A demolition robot's hull and its two side boxes are closed at the rear by this plate, which also carries the rear outriggers' bracket. Measured from the centre line and the floor, the hull's walls stand at y ±225 from z 190 up, the side boxes reach out to y ±354 between z 320 and the deck at z 543, and the tracks run past below them from y ±237 outward. A foot load of up to 7.3 kN acts 197 mm behind the plate; the bracket's shelf meets it at z 205 to 217, where a rib backs it inside. The right side box is an oil tank that must be cleaned by hand through a cover of 120 x 204 mm centred at y -289.5, z 434.5. Hoses pass at y ±60, z 385, and a supply cable at z 477, each in a grommet for a 32 mm hole; the inlet box has two M8 screws 132 mm apart. Yearly need: 100.

The shape follows the tracks. Below z 320 the plate is 450 mm wide, which leaves 12 mm to each track, and above that it widens to 708 mm to close both side boxes.

It is 8 mm S355, laser-cut, and its threads are cut in the welded chassis. The outrigger's pull enters in line with the inner rib and goes on to the hull's walls, so the plate needn't carry it in bending across its full width.

The tank opening is 76 x 160 mm with 20 mm corners, enough for a hand with a cloth. Around it stand eight M6 threads, at most 98 mm apart, which press the cover's gasket. Eight millimetres of plate give M6 more than one diameter of thread. These holes run through into the tank, so their screws need sealant.

Three 32 mm holes take the grommets, and two M8 threads at y ±66 hold the inlet box.

The part in FreeCAD (millimetres):

```python
"""Rear plate, drawn lying flat: x is the brief's y, y is the brief's z (height from the floor), and z = 0 is the outer face, with the thickness running forward into the hull."""

import FreeCAD as App
import Part
from FreeCAD import Vector

SIDE_Y = 360
SIDE_T = 6
END_T = 8
DECK_Z = 555
DECK_T = 12
SPONSON_Z = 320
SPONSON_T = 6
HULL_Y = 225
END_Z = 190
UNDER_DECK = DECK_Z - DECK_T
SHELF_Z = 403
SHELF_T = 8
TANK_Y, TANK_Z = -(HULL_Y + SIDE_Y - SIDE_T) / 2, (SPONSON_Z + SPONSON_T + UNDER_DECK) / 2
TANK_HOLE = (76, 160)
HOSE_HOLE = (60, 385)
INLET_BOLTS = 132
BOX_FOOT_T = 6
GROMMET_HOLE = 32
GROMMET_Z = 60
INLET_Z = SHELF_Z + SHELF_T + BOX_FOOT_T + GROMMET_Z


def grid(dx, dy, about=(0, 0)):
    return [(about[0] + i * dx / 2, about[1] + j * dy / 2) for i in (-1, 1) for j in (-1, 1)]


def drill(part, points, d):
    """Holes along z, right through the part."""
    return part.cut([Part.makeCylinder(d / 2, END_T + 2, Vector(x, y, -1)) for x, y in points])


def oblong(length, width, t, r, about=(0, 0)):
    block = Part.makeBox(length, width, t, Vector(about[0] - length / 2, about[1] - width / 2, 0))
    corners = [e for e in block.Edges if e.BoundBox.XLength < 0.01 and e.BoundBox.YLength < 0.01]
    return block.makeFillet(r, corners)


HOSE_HOLES = [(j * HOSE_HOLE[0], HOSE_HOLE[1]) for j in (-1, 1)]
TANK_BOLTS = [p for height in (62, TANK_HOLE[1] + 22) for p in grid(TANK_HOLE[0] + 22, height)]


def make_end_plate():
    half = [(HULL_Y, END_Z), (HULL_Y, SPONSON_Z), (SIDE_Y - SIDE_T, SPONSON_Z), (SIDE_Y - SIDE_T, UNDER_DECK)]
    corners = [Vector(y, z, 0) for y, z in half + [(-y, z) for y, z in half[::-1]]]
    plate = Part.Face(Part.makePolygon(corners + corners[:1])).extrude(Vector(0, 0, END_T))
    plate = plate.cut(oblong(*TANK_HOLE, END_T, 20, (TANK_Y, TANK_Z)))
    plate = drill(plate, HOSE_HOLES, GROMMET_HOLE)
    return drill(plate, [(TANK_Y + y, TANK_Z + z) for y, z in TANK_BOLTS], 6)


part = make_end_plate()
part = drill(part, [(0, INLET_Z)], GROMMET_HOLE)
part = drill(part, [(j * INLET_BOLTS / 2, INLET_Z) for j in (-1, 1)], 8)

result = part
Part.show(result)
```
